This pinion is the metal core of the intermediate gear in a flapping-wing aircraft. It carries a plastic wheel, driven by the motor, and drives the crank gear at 6:1. It turns at 5,400 rpm and passes about 17 mN m at the peak, with open teeth in dry air.

Take the front stop on its axle as datum and measure aft. The fixed steel journal is 1.95 mm in diameter, with 7.1 mm between its stops. The crank gear has 54 teeth, module 0.5, 20° pressure angle and a −0.35 profile shift; its axis is 15.75 mm away and its teeth lie from 1.05 to 4.05 mm. The plastic wheel has a 3.5 mm bore and a hub 2.5 mm long, whose front face belongs at 4.45 mm. It must turn with the pinion.

Yearly need: 10.

Nine teeth give the 6:1 ratio. A +0.35 shift limits undercut and balances the crank gear's −0.35, so the centres stay at 15.75 mm. The tip diameter is 5.85 mm and the root 3.6 mm.

I turn the blank from nickel silver and then hob it. The bore is 2.0 mm, which gives 0.05 mm of play on the journal and leaves 0.8 mm of metal under the teeth. The bore runs the full 7 mm, so the gear stays square on its axle, with 0.1 mm of end play.

The teeth are 4.4 mm long and cover the crank gear's 3 mm face. Behind them a knurled seat, 3.57 mm across, is pressed into the wheel's 3.5 mm bore. It is just smaller than the tooth root, so the hob runs out over it without touching. The seat is 0.1 mm longer than the wheel's hub, so metal takes the end thrust.

The part in CadQuery (millimetres):

```python
"""Compound pinion. Its knurled seat, drawn smooth, takes the wheel.

z runs aft from the pinion's front face, which lies 0.05 mm behind the axle's front stop when the end play is shared equally.
"""

import math
import cadquery as cq

BORE = 2  # reamed; runs, lightly greased, on the journal
PRESS = 0.07  # on the diameter: a knurled metal seat in acetal
LEAD_IN = 0.3
EDGE_BREAK = 0.15  # the fall of the seat's lead-in, on the radius
MODULE, PRESSURE_ANGLE = 0.5, 20
PINION_TEETH = 9
SECOND_SHIFT = 0.35
HUB_L = 7  # of the compound gear
WHEEL_BORE = 3.5
PINION_W = 4.4


def polar(r, degrees):
    return r * math.cos(math.radians(degrees)), r * math.sin(math.radians(degrees))


def tip_diameter(teeth, shift):
    return MODULE * (teeth + 2 + 2 * shift)


def gear_sketch(teeth, shift):
    """Involute spur teeth, the first one on +x."""
    alpha, pitch = math.radians(PRESSURE_ANGLE), MODULE * teeth / 2
    base, tip = pitch * math.cos(alpha), tip_diameter(teeth, shift) / 2
    root = tip - 2.25 * MODULE
    half = MODULE * (math.pi / 2 + 2 * shift * math.tan(alpha)) / (2 * pitch) + math.tan(alpha) - alpha
    radii = [max(base, root), (max(base, root) + tip) / 2, tip]
    flank = [(r, math.degrees(half - math.tan(math.acos(base / r)) + math.acos(base / r))) for r in radii]
    step, foot = 360 / teeth, flank[0][1]
    sketch = cq.Workplane("XY").moveTo(*polar(root, -foot))
    for k in range(teeth):
        at = k * step
        rise = [polar(r, at - a) for r, a in flank]
        fall = [polar(r, at + a) for r, a in reversed(flank)]
        if root < base:
            sketch = sketch.lineTo(*rise[0])
        sketch = (
            sketch.threePointArc(rise[1], rise[2])
            .threePointArc(polar(tip, at), fall[0])
            .threePointArc(fall[1], fall[2])
        )
        if root < base:
            sketch = sketch.lineTo(*polar(root, at + foot))
        sketch = sketch.threePointArc(polar(root, at + step / 2), polar(root, at + step - foot))
    return sketch.close()


def turned(points):
    """A turned piece from the (diameter, z) points of its half section, revolved about z."""
    return cq.Workplane("XZ").polyline([(d / 2, z) for d, z in points]).close().revolve(360, (0, 0), (0, 1))


def bore_section(d, length, lead=LEAD_IN):
    """Section points of a bore with both mouths chamfered, from top to bottom."""
    return [(d + 2 * lead, length), (d, length - lead), (d, lead), (d + 2 * lead, 0)]


seat = WHEEL_BORE + PRESS
result = (
    gear_sketch(PINION_TEETH, SECOND_SHIFT)
    .extrude(PINION_W)
    .union(turned([(0, PINION_W), (seat, PINION_W), (seat, HUB_L - LEAD_IN), (seat - 2 * EDGE_BREAK, HUB_L), (0, HUB_L)]))
    .cut(turned([(0, 0), (0, HUB_L), *bore_section(BORE, HUB_L)]))
)
```
